A robot's hull lid is a 2 mm aluminium sheet, turned down along its front and sides but flat along its rear edge, where it lies on a foam gasket squeezed from 6 to 4 mm. Latches pull only at the two ends of that edge, so the foam bows the middle up and lets rain in, and 40 stiffeners a year are needed against this. Under the lid there is room between side plates 246 mm apart, ahead of a deck that starts 12 mm inside the lid's rear edge and of the latch catches' nuts, which stand under the sheet near its sides and reach 24 mm in from that edge, and down to cables that pass 11 mm below the sheet.

Stiffness against bowing comes from depth, and 11 mm is all there is. A standard angle of 15 × 10 × 2 mm uses 10 of it. Its wide leg lies on the sheet and the other hangs down. The angle's back stands 26 mm from the lid's rear edge, almost 2 mm ahead of the nuts, and the wide leg points forward. The angle alone has a second moment of about 356 mm⁴, against 27 for a 40 mm strip of the lid, so it is some thirteen times as stiff.

It is sawn to 240 mm, which leaves 3 mm at each side plate when the lid goes on slightly askew. 6063 is the usual alloy for such angles and welds to the lid, so no screw pierces the sheet above the electronics. It needs only a saw cut at each end.

The model, in FreeCAD:

```python
"""Lid rib, drawn upside down: the face that lies on the lid is at z = 0, and z runs down from the sheet."""

import FreeCAD as App
import Part
from FreeCAD import Vector

LID_T = 2
RIB_W = 15
RIB_H = 10
RIB_HALF = 120

# keeps the lid's open edge down on the gasket
points = [(0, 0), (RIB_W, 0), (RIB_W, LID_T), (LID_T, LID_T), (LID_T, RIB_H), (0, RIB_H)]
outline = Part.makePolygon([Vector(x, -RIB_HALF, z) for x, z in points + points[:1]])
part = Part.Face(outline).extrude(Vector(0, 2 * RIB_HALF, 0))

result = part
Part.show(result)
```
